Behind the lift-off hood of a driverless stacker, a fixed panel closes the gap toward the mast; 60 are needed a year, for dry indoor use. Measured from the deck's top face, rear edge and centreline, the hood ends 18 mm ahead of that edge, where it is 690 mm wide at 4 mm height and 650 mm wide at 132 mm, with a roof that rises 4.5° to the rear; two tongues, 50 mm wide at ±220 mm, reach 11 mm beyond its end, directly beneath the roof's 2 mm sheet, and must be held down. Mast leads up to 8 mm thick pass through 257 to 286 mm from the centreline on both sides, 32 to 75 mm above the deck.

The panel continues the hood's shape and serves as its rear catch. It is 2 mm DC01, the hood's own thickness, laser-cut and folded, then welded to the deck's rear edge and coated with it.

A 16 mm flange runs forwards along the top and down both sides. It leaves a 2 mm seam to the hood. The tongues slide 9 mm under the top flange, so the hood needs no screws at the back. The flanges also stiffen a sheet that is 691 mm wide at its foot and only 133 mm high.

Two slots, 44 x 80 mm with 10 mm corners, let the leads through. They are centred 270 mm from the middle and begin 20 mm above the deck. With a rubber edging that takes 2 mm all round, every lead still passes clear of the sheet.

The model, in CadQuery:

```python
"""Back panel. x runs to the rear from the truck's front, z up from the floor, and y = 0 is the centreline:
the deck's rear edge is at x = BODY_L, its top face at z = BODY_TOP."""

from math import acos, atan, cos, hypot, pi, sin, tan
import cadquery as cq

SIDES = (-1, 1)  # left, right
BODY_L = 596
BODY_TOP = 1050
SKIN = 2
HOOD_GAP = 4
HOOD_Z = BODY_TOP + HOOD_GAP
BROW_X = 272
BROW_Z = 1158
HOOD_END, HOOD_TOP = 578, 1182
NARROW_Y = (345, 325)  # at the foot, at the top
LEAD_SLOT = (44, 80, 10)  # in the back panel, for the mast's leads
MAST_Y = 295
CHANNEL_H = 50


def hood_z(x):
    return BROW_Z + (x - BROW_X) * (HOOD_TOP - BROW_Z) / (HOOD_END - BROW_X)


def narrow_y(z):
    return NARROW_Y[0] + (z - HOOD_Z) * (NARROW_Y[1] - NARROW_Y[0]) / (HOOD_TOP - HOOD_Z)


LEAD_SLOT_AT = [(s * (MAST_Y - CHANNEL_H / 2), BODY_TOP + 20 + LEAD_SLOT[1] / 2) for s in SIDES]

front = HOOD_END + 2
depth = BODY_L - front
foot_z, top_z = BODY_TOP + 0.4, hood_z(BODY_L)
foot_y, top_y = narrow_y(foot_z), narrow_y(top_z)
pitch = atan((HOOD_TOP - BROW_Z) / (HOOD_END - BROW_X))  # of the top flange
lean = atan((NARROW_Y[0] - NARROW_Y[1]) / (HOOD_TOP - HOOD_Z))  # of the side flanges

BEND_R = 2 * SKIN  # outside radius; the inside radius is SKIN
top_angle = pi / 2 + pitch
top_setback = BEND_R * tan(top_angle / 2)
bend_z = top_z - top_setback
corner_gap = SKIN * tan(acos(cos(pitch) * sin(lean)) / 2) + 0.2  # an open corner
relief = SKIN / 2  # between a bend's end and the corner of the flat


def bend_profile(plane, centre, start, angle):
    """Section of a bend, from the angle start on."""

    def at(r, a):
        return centre[0] + r * cos(a), centre[1] + r * sin(a)

    middle, end = start + angle / 2, start + angle
    return (
        plane.moveTo(*at(BEND_R, start))
        .threePointArc(at(BEND_R, middle), at(BEND_R, end))
        .lineTo(*at(SKIN, end))
        .threePointArc(at(SKIN, middle), at(SKIN, start))
        .close()
    )


# back
flat_foot = foot_y - BEND_R / cos(lean)
flat_top = narrow_y(bend_z) - BEND_R / cos(lean)
back = (
    cq.Workplane("YZ", origin=(BODY_L, 0, 0))
    .polyline([(-flat_foot, foot_z), (flat_foot, foot_z), (flat_top, bend_z), (-flat_top, bend_z)])
    .close()
    .extrude(-SKIN)
)

# top flange
top_bend = bend_profile(cq.Workplane("XZ"), (BODY_L - BEND_R, bend_z), 0, top_angle).extrude(
    flat_top - relief, both=True
)
top_depth = depth / cos(pitch)
flare = (narrow_y(hood_z(front)) - top_y) / top_depth
near_y, far_y = (top_y + d * flare - corner_gap * hypot(1, flare) for d in (top_setback, top_depth))
top_flange = (
    cq.Workplane(cq.Plane(origin=(BODY_L, 0, top_z), xDir=(0, 1, 0), normal=(-sin(pitch), 0, cos(pitch))))
    .polyline([(-near_y, top_setback), (near_y, top_setback), (far_y, top_depth), (-far_y, top_depth)])
    .close()
    .extrude(-SKIN)
)

# side flanges
foot = (BODY_L, foot_y, foot_z)
side_l = (top_z - foot_z) / cos(lean)
fall = tan(pitch) / cos(lean)
near_l, far_l = (side_l - d * fall - corner_gap * hypot(1, fall) for d in (BEND_R, depth))
side_flange = (
    cq.Workplane(cq.Plane(origin=foot, xDir=(-1, 0, 0), normal=(0, cos(lean), sin(lean))))
    .polyline([(BEND_R, 0), (depth, 0), (depth, far_l), (BEND_R, near_l)])
    .close()
    .extrude(-SKIN)
)
low = BEND_R * tan(lean) + relief
high = side_l - top_setback / cos(lean) + BEND_R * tan(lean) - relief
side_plane = cq.Workplane(
    cq.Plane(origin=foot, xDir=(-1, 0, 0), normal=(0, -sin(lean), cos(lean)))
).workplane(offset=low)
side_bend = bend_profile(side_plane, (BEND_R, BEND_R), pi, pi / 2).extrude(high - low)

lead_slots = (
    cq.Workplane("YZ", origin=(BODY_L, 0, 0))
    .pushPoints(LEAD_SLOT_AT)
    .rect(LEAD_SLOT[0], LEAD_SLOT[1])
    .extrude(-SKIN)
    .edges("|X")
    .fillet(LEAD_SLOT[2])
)

result = (
    back.union(top_bend)
    .union(top_flange)
    .union(side_bend)
    .union(side_flange)
    .union(side_bend.mirror("XZ"))
    .union(side_flange.mirror("XZ"))
    .cut(lead_slots)
)
```
